- Covers one side of a drone's twin-motor pod. The same piece, turned over about the arm's line, covers the other side; they meet on the plane through the arm and the motor axis.
- Datum: the motor axis (z) at the pod's middle; x points outward along the arm, y toward this shroud.
- Above and below, turning motor cans of 110 mm diameter begin at z = ±64.
- The motor mount and its electronics enter from the arm's side: up to 52.5 mm from the middle plane in y, and 31 mm in z.
- Fixed pads face y at x = 0, y = 37, z = ±45, each with an M4 thread and 1° of draft.
- Warm air must get out. Loads are only downwash and handling.
- Rain and pesticide mist.
- 400,000 a year.

Nothing heavy rests on this cover, so it is a 2 mm shell of moulded PA6-GF30. Its barrel has an 81 mm radius, which closes in to necks of 58.5 mm at top and bottom. Inside, each neck leaves 1.5 mm round the turning can and overlaps it by 2 mm.

The shell is half a barrel and opens straight toward its partner, so the core draws out in one direction. The opening for the arm is 53.5 mm wide from the middle plane and ±31.5 mm high, which clears mount and electronics by 1 mm and 0.5 mm.

Two hollow posts reach in to the pads, and their ends follow the pads' 1° slope. M4 heads sit deep inside them on a 2.5 mm floor. A 16 × 4 mm slot beside each post lets air through. The creases inside the barrel are left sharp.

CAD program (build123d, mm):

```python
"""Pod shroud."""

from functools import cache
from math import radians, sin, tan
from build123d import *

CUT = Mode.SUBTRACT
BOTH = (1, -1)
DRAFT = 1
CLEAR = {3: 3.4, 4: 4.5, 5: 5.5, 6: 6.6}  # ISO 273 medium
MOUNT_H = 31
MOUNT_HALF = 29
SHROUD_SCREW_Z = 45
SHROUD_SEAT = 37
POD_R, POD_BARREL, POD_NECK_R, POD_NECK_Z, SHROUD_WALL = 81, 28, 58.5, 66, 2
ESC_DEEP = 18


def slope(degrees):
    return tan(radians(degrees))


def corner_arc(before, at, after, radius):
    """Start, middle and end of the arc that rounds a corner."""
    a, b = (before - at).normalized(), (after - at).normalized()
    half = radians(a.get_angle(b)) / 2
    return at + a * (radius / tan(half)), at + (a + b).normalized() * (radius / sin(half) - radius), at + b * (radius / tan(half))


def rounded_path(points, radii, close):
    """Straights through the points, with an arc at each that has a radius."""
    spots = [corner_arc(points[k - 1], p, points[(k + 1) % len(points)], r) if r else (p,) for k, (p, r) in enumerate(zip(points, radii))]
    edges = []
    for k, spot in enumerate(spots):
        if len(spot) == 3:
            edges.append(Edge.make_three_point_arc(*spot))
        if close or k + 1 < len(spots):
            edges.append(Edge.make_line(spot[-1], spots[(k + 1) % len(spots)][0]))
    return Wire(edges)


def outline(*corners):
    """A sketch from its corners: (x, y) or (x, y, radius)."""
    if sum(a[0] * b[1] - b[0] * a[1] for a, b in zip(corners, corners[1:] + corners[:1])) < 0:
        corners = corners[::-1]
    return Face(rounded_path([Vector(*c[:2]) for c in corners], [c[2] if len(c) > 2 else 0 for c in corners], True))


def oblong(w, h, r=0, at=(0, 0)):
    return outline(*[(at[0] + sx * w / 2, at[1] + sy * h / 2, r) for sx, sy in ((1, 1), (-1, 1), (-1, -1), (1, -1))])


def prism(sketch, z0, z1, draft=0, on=Plane.XY):
    """The sketch extruded from z0 to z1, narrowing by the draft."""
    solid = extrude(sketch, abs(z1 - z0), taper=draft, mode=Mode.PRIVATE).solid()
    return on * Pos(0, 0, z0) * (solid if z1 > z0 else solid.mirror(Plane.XY))


def pad(sketch, z0, z1, draft=0, on=Plane.XY, mode=Mode.ADD):
    add(prism(sketch, z0, z1, draft, on), mode=mode)


def lathed(*profile, on=Plane.XY):
    """The profile (r, z) or (r, z, radius), revolved about z."""
    return on * Solid.revolve(Plane.XZ * outline(*profile), 360, Axis.Z)


def post(d, z0, z1, at=(0, 0), draft=0, on=Plane.XY):
    """A round of d at z0 that narrows toward z1 by the draft, or widens if that is negative."""
    return lathed((0, z0), (d / 2, z0), (d / 2 - abs(z1 - z0) * slope(draft), z1), (0, z1), on=on * Pos(*at))


def peg(d, z0, z1, at=(0, 0), draft=0, on=Plane.XY, mode=Mode.ADD):
    add(post(d, z0, z1, at, draft, on), mode=mode)


ALONG_Y = Plane((0, 0, 0), x_dir=(-1, 0, 0), z_dir=(0, 1, 0))  # sketches in (-x, z)
SHROUD_MOUTH = (MOUNT_HALF + ESC_DEEP + 6.5, MOUNT_H + 0.5)  # half width and height of the opening for the mount
SHROUD_VENT, SHROUD_VENT_X = (16, 4), 24


def barrel(inset):
    half = [(POD_R - inset, POD_BARREL - inset * 0.3, 0 if inset else 8), (POD_NECK_R - inset, POD_NECK_Z - 4 - inset * 0.3, 0 if inset else 3),
            (POD_NECK_R - inset, POD_NECK_Z + inset), (0, POD_NECK_Z + inset)]
    return lathed(*half, *[(p[0], -p[1], *p[2:]) for p in reversed(half)], on=Rot(0, 0, -90))


@cache
def make_pod_shroud():
    with BuildPart() as shroud:
        add(barrel(0))
        add(barrel(SHROUD_WALL), mode=CUT)
        for s in BOTH:
            at = (0, s * SHROUD_SCREW_Z)
            seat = Plane((0, SHROUD_SEAT, at[1]), z_dir=(0, 1, s * slope(DRAFT)))  # the drafted pad of a motor base
            add(post(12.5, SHROUD_SEAT - 1, POD_R, at, -DRAFT, ALONG_Y).split(seat) & barrel(SHROUD_WALL / 2))
            peg(8.6, SHROUD_SEAT + 2.5, POD_R, at, -DRAFT, ALONG_Y, CUT)
            peg(CLEAR[4], SHROUD_SEAT - 1, SHROUD_SEAT + 3, at, on=ALONG_Y, mode=CUT)
            pad(oblong(*SHROUD_VENT, 1.5, (SHROUD_VENT_X, s * SHROUD_SCREW_Z)), SHROUD_SEAT, POD_R, on=ALONG_Y, mode=CUT)
        split(bisect_by=ALONG_Y)
        wide, high = SHROUD_MOUTH
        pad(outline((-1, high + 1), (wide, high, 4), (wide, -high, 4), (-1, -high - 1)), -POD_R - 1, -POD_R / 2, on=Plane.YZ, mode=CUT)
    return shroud.part


result = make_pod_shroud()
```
